Design the cold-side skin of a foam-filled refrigerator door: a plug that reaches into the door opening. Datum: the plug's centre, on the plane of the door's back.

- The opening is 397 mm square and centred on the datum. The door turns on an upright axis 259 mm to one side and 14 mm in front of the datum plane.
- The front sheet's inner face is 25 mm in front of the plane. We want at least 60 mm of foam behind it.
- A plastic frame 3 mm thick, its outer face on the plane, surrounds the plug and is glued to it. Its hole will be cut to suit.
- A 14 mm release sleeve passes through, 154 mm from the centre on the side away from the hinge, at mid-height.
- Foam is poured in through the middle; a blind grommet for a 20 mm hole closes it.

It is cold, damp and wiped daily. 480 a year.

The plug must be deep enough for the foam and still swing out of its hole. Its face stands 36 mm behind the door's back, which leaves 60.4 mm of foam.

I make it 382 mm square, with 7.5 mm of room all round when shut. As the door opens, the far edge swings on a radius of √(450² + 50²) = 453 mm, and the opening's edge is 457.5 mm from the axis. The gap shrinks, but never below 4.7 mm.

The material is stainless 304, 0.6 mm thick, since the foam stiffens it. It is a folded pan with welded corners. Lips turn outward 9.4 mm beyond its sides and lie under the plastic frame, giving the glue a flat seat and the foam a closed edge.

Two holes are laser cut: 20 mm in the middle for the pour, and 16 mm for the sleeve, with 1 mm of play all round.

The model, in OpenSCAD:

```openscad
// Inner pan. The origin is the middle of the plug's cold face, 36 mm behind the brief's datum; z runs toward the front sheet, x toward the hinge.

$fn = 96;

WIDTH = 1100;
CORNER_GAP = 0.2; // between folded flanges, welded shut
DOOR_W = 500;
DOOR_T = 26;
DOOR_EDGE = WIDTH / 2 - DOOR_W;
OPEN = 402; // square, over the opening's 2.5 mm plastic lining; the 397 left clear takes GN 1/1 pans, 325 wide
OPEN_X = 277;
PLUG_GAP = 10;
PLUG_FACE = 62;
BREAK_T = 3;
PLUG_LIP = 10;
DOOR_POUR_D = 20;
PAN_T = DOOR_T - BREAK_T;
PLUG_W = OPEN - 2 * PLUG_GAP;
CASING_X = DOOR_EDGE + 2;
RELEASE_X = 71;
SLEEVE_D = 14;
LINER_T = 0.6;

t = LINER_T;
depth = PLUG_FACE - PAN_T + t;
wall = -PLUG_W / 2; // outer face of the flange
tip = wall + t - PLUG_LIP;
eps = 0.01;

// quarter turn about c, from angle a to angle b
function arc(c, r, a, b) =
    let (n = $fn / 4)
    [for (i = [0:n]) let (w = a + (b - a) * i / n) c + r * [cos(w), sin(w)]];

// section from the middle of the face, up the flange and out along the lip
module section() {
    lip_bend = [wall - t, depth - 2 * t];
    face_bend = [wall + 2 * t, 2 * t];

    rotate([90, 0, 90])
        linear_extrude(PLUG_W, center = true)
            polygon(concat(
                [[tip, depth]],
                arc(lip_bend, 2 * t, 90, 0),
                arc(face_bend, t, 180, 270),
                [[0, t], [0, 0]],
                arc(face_bend, 2 * t, 270, 180),
                arc(lip_bend, t, 0, 90),
                [[tip, depth - t]]
            ));
}

// the ends of the flange, cut back to meet its neighbours
root = PLUG_W / 2 - 2 * t;
full = PLUG_W / 2 - t - CORNER_GAP;
end = [
    [root, -eps],
    [root, 2 * t],
    [full, 2 * t + full - root],
    [full, depth - 3 * t],
    [root - CORNER_GAP, depth - 2 * t],
    [root - CORNER_GAP, depth + eps],
];

module outline() {
    translate([0, eps, 0])
        rotate([90, 0, 0])
            linear_extrude(PLUG_W)
                polygon(concat(
                    end,
                    [for (i = [len(end) - 1:-1:0]) [-end[i][0], end[i][1]]]
                ));
}

module side() {
    intersection() {
        section();
        outline();
    }
}

module holes() {
    cylinder(h = 12, d = DOOR_POUR_D, center = true);
    translate([CASING_X + RELEASE_X - OPEN_X, 0, 0])
        cylinder(h = 12, r = SLEEVE_D / 2 + 1, center = true);
}

difference() {
    union() {
        for (i = [0:3])
            rotate([0, 0, 90 * i])
                side();
    }
    holes();
}
```
